Forty times a year we need a bracket that holds a small angle-sensor board square to a turning magnet in a hand exoskeleton, indoors and with no load but the pull of three thin wires. Taking the magnet's axis as datum, the 16 × 13 × 1 mm board is centred on it, with 1.8 mm holes 5.6 mm to each side and 3.6 mm above, and trimmed wire ends standing out of its back 4.6 mm below, at 3.6 mm pitch; the support is a post 8 mm wide, centred 3 mm toward the fingertips, whose top is 10.5 mm below the axis and whose face lies in the plane of the board's back, with 1.6 mm pilot holes 14 and 19 mm below the axis. A cover slides past 3.1 mm behind that plane, and must not catch.

Since the post's face and the board's back share a plane, one flat plate can carry both. I make it 2 mm thick in powder-printed PA12, which leaves 1.1 mm to the sliding cover. Every screw head has to lie flush for that, so all four holes are countersunk from the cover's side: two for M1.6 screws through the board, two for 2 mm screws into the post.

The upper part follows the board's 16 × 13 mm outline to within half a millimetre and backs nearly all of it. Below, it narrows to an 8 mm tab, the width of the post, and runs down past the lower screw. The two post screws stand 5 mm apart, one above the other, which keeps the plate from turning.

The trimmed wire ends would hold the board off its seat, so a pocket 1.1 mm deep takes them. The outer edges have a 0.4 mm chamfer, so that the cover slides by.

CAD program (CadQuery, mm):

```python
"""Right sensor holder.

The origin lies 28.5 below the magnet's axis, and 3.45 from the plane of the board's back, on the magnet's side.
x runs from the cover toward the magnet, y toward the fingertips, z up.
"""

from math import acos, atan2, cos, hypot, sin
import cadquery as cq

SERVO_AXIS = 28.5
POST_Y, POST_W, POST_H = 3, 8, 18
BOARD_W = 16
BOARD_H = 13
BOARD_BACK = -3.45
BOARD_HOLES = [(-5.6, 3.6), (5.6, 3.6)]
WIRE_PADS_Y, WIRE_PITCH = -4.6, 3.6
HOLDER_T, HOLDER_SCREWS = 2, (9.5, 14.5)  # heights of the post screws; all heads lie flush, since a cover slides past
CLEAR = 2.2
SINK_D = 3.8
SMALL_CLEAR = 1.7
SMALL_SINK_D = 3.1


def normal_between(a, b):
    """The right-hand normal of the tangent from circle a to circle b, each (x, y, r)."""
    turn = atan2(b[1] - a[1], b[0] - a[0]) - acos((a[2] - b[2]) / hypot(b[0] - a[0], b[1] - a[1]))
    return cq.Vector(cos(turn), sin(turn))


def outline(plane, circles):
    """The belt that runs anticlockwise round circles (x, y, r); a negative r is a hollow corner."""
    normals = [normal_between(a, b) for a, b in zip(circles, circles[1:] + circles[:1])]
    belt = plane
    for k, (x, y, r) in enumerate(circles):
        centre, n0, n1 = cq.Vector(x, y), normals[k - 1], normals[k]
        start = centre + n0 * r
        middle = centre + (n0 + n1).normalized() * r
        end = centre + n1 * r
        belt = belt.lineTo(start.x, start.y) if k else belt.moveTo(start.x, start.y)
        belt = belt.threePointArc((middle.x, middle.y), (end.x, end.y))
    return belt.close()


side, top, low = BOARD_W / 2 - 2.5, SERVO_AXIS + BOARD_H / 2 - 2.5, SERVO_AXIS - BOARD_H / 2 + 2.5
tab = (POST_Y - POST_W / 2, POST_Y + POST_W / 2)

holder = (
    outline(
        cq.Workplane("YZ", origin=(BOARD_BACK, 0, 0)),
        [
            (tab[0] + 2, 8.5, 2),
            (tab[1] - 2, 8.5, 2),
            (side, top, 2.5),
            (-side, top, 2.5),
            (-side, low, 2.5),
            (tab[0] - 2, POST_H - 1, -2),
        ],
    )
    .extrude(-HOLDER_T)
    .faces("<X")
    .edges()
    .chamfer(0.4)
)

# seen from the cover, the sketch's x runs toward -y
holder = (
    holder.faces("<X")
    .workplane(origin=(0, 0, SERVO_AXIS))
    .pushPoints([(-y, z) for y, z in BOARD_HOLES])
    .cskHole(SMALL_CLEAR, SMALL_SINK_D, 90)
)

# room for the clipped wires
holder = (
    holder.faces(">X")
    .workplane(origin=(0, 0, SERVO_AXIS + WIRE_PADS_Y))
    .rect(2 * (WIRE_PITCH + 1.3), 2.4)
    .cutBlind(-1.1)
)

holder = (
    holder.faces("<X")
    .workplane(origin=(0, 0, 0))
    .pushPoints([(-POST_Y, z) for z in HOLDER_SCREWS])
    .cskHole(CLEAR, SINK_D, 90)
)

result = holder
```
